Between an ice cream freezer's cylinder and its gearbox a coupling turns at 187 rpm. I want one part that lines up the two, keeps fingers off the coupling and catches the mix that seeps past the shaft seal.

All lengths run back from the stainless bulkhead's rear face, on the shaft's axis. The cylinder's boss, 50 mm in diameter, stands out 14 mm. The coupling, 36 mm in diameter, begins at 18.5. The drive plate lies from 57 to 65 and has a 70.04 mm bore; the gearbox's 70 mm spigot fills that bore from 62 on. Four pillars carry the gearbox's weight and torque, so this part only locates. The leak leaves downwards through an M6 elbow with 4.5 mm of thread and a flat shoulder 12 mm across. Expect milk, water and cleaner. Quantity: 200 a year.

Alignment decides the process. I turn the part from 304 hollow bar and cut the seat for the boss and the pilot for the drive plate in one set-up, so the two run true to each other. The seat is 50.04 mm, the pilot 70 mm; each has 0.04 mm of play on the diameter.

It is 61 mm long. That puts its end 4 mm into the drive plate and stops 1 mm short of the gearbox's spigot. Behind the boss the bore opens to 60 mm, which leaves 12 mm round the coupling and a 5 mm wall, enough for the elbow's thread.

The drain sits at the lowest point, 20 mm from the bulkhead, just behind the step where drips fall off the boss. On the bare tube the elbow doesn't seal: its shoulder is flat and the tube is round, which leaves a gap of 0.5 mm at either side. So the drain has a spot face 13 mm across and 0.6 mm deep, which carries the whole shoulder. The wall is 4.4 mm there, so the elbow's end stands 0.1 mm into the bore and holds back no more than a film. Stainless steel stands the milk and cleaner, and lets the guard be tacked to the bulkhead.

CAD program (CadQuery, mm):

```python
"""Coupling guard. z runs back along the shaft from the cylinder's mouth: the bulkhead's rear face lies at z = 283. +Y points down."""

import cadquery as cq

PLATE = 3
BULKHEAD_Y = 280
BOSS_D = 50
BOSS_Y = 297
PILLAR_L = 57
DRIVE_Y = BULKHEAD_Y + PLATE + PILLAR_L
GEARBOX_SPIGOT = 70

GUARD_Y, GUARD_BORE, PILOT_PLAY = (BULKHEAD_Y + PLATE, DRIVE_Y + 4), 60, 0.04  # it sits on the cylinder's boss and centres the drive plate, as the gearbox's spigot does from behind
GUARD = [(GUARD_BORE / 2, GUARD_Y[1]), (GUARD_BORE / 2, BOSS_Y), ((BOSS_D + PILOT_PLAY) / 2, BOSS_Y), ((BOSS_D + PILOT_PLAY) / 2, GUARD_Y[0]),
         (GEARBOX_SPIGOT / 2, GUARD_Y[0]), (GEARBOX_SPIGOT / 2, GUARD_Y[1] - 1), (GEARBOX_SPIGOT / 2 - 1, GUARD_Y[1])]
DRAIN_FACE = (13, 0.6)  # spot face, width and depth: the elbow's flat shoulder doesn't seal on the round tube
GUARD_DRAIN = (0, GEARBOX_SPIGOT / 2 - DRAIN_FACE[1] + 1, BOSS_Y + 6)  # what passes the seal leaves by a hose

tube = (
    cq.Workplane("XZ")
    .polyline(GUARD)
    .close()
    .revolve(360, (0, 0), (0, 1))
    .copyWorkplane(cq.Workplane("ZX", origin=GUARD_DRAIN))
    .cboreHole(6, DRAIN_FACE[0], 1, depth=9)
)

result = tube
```
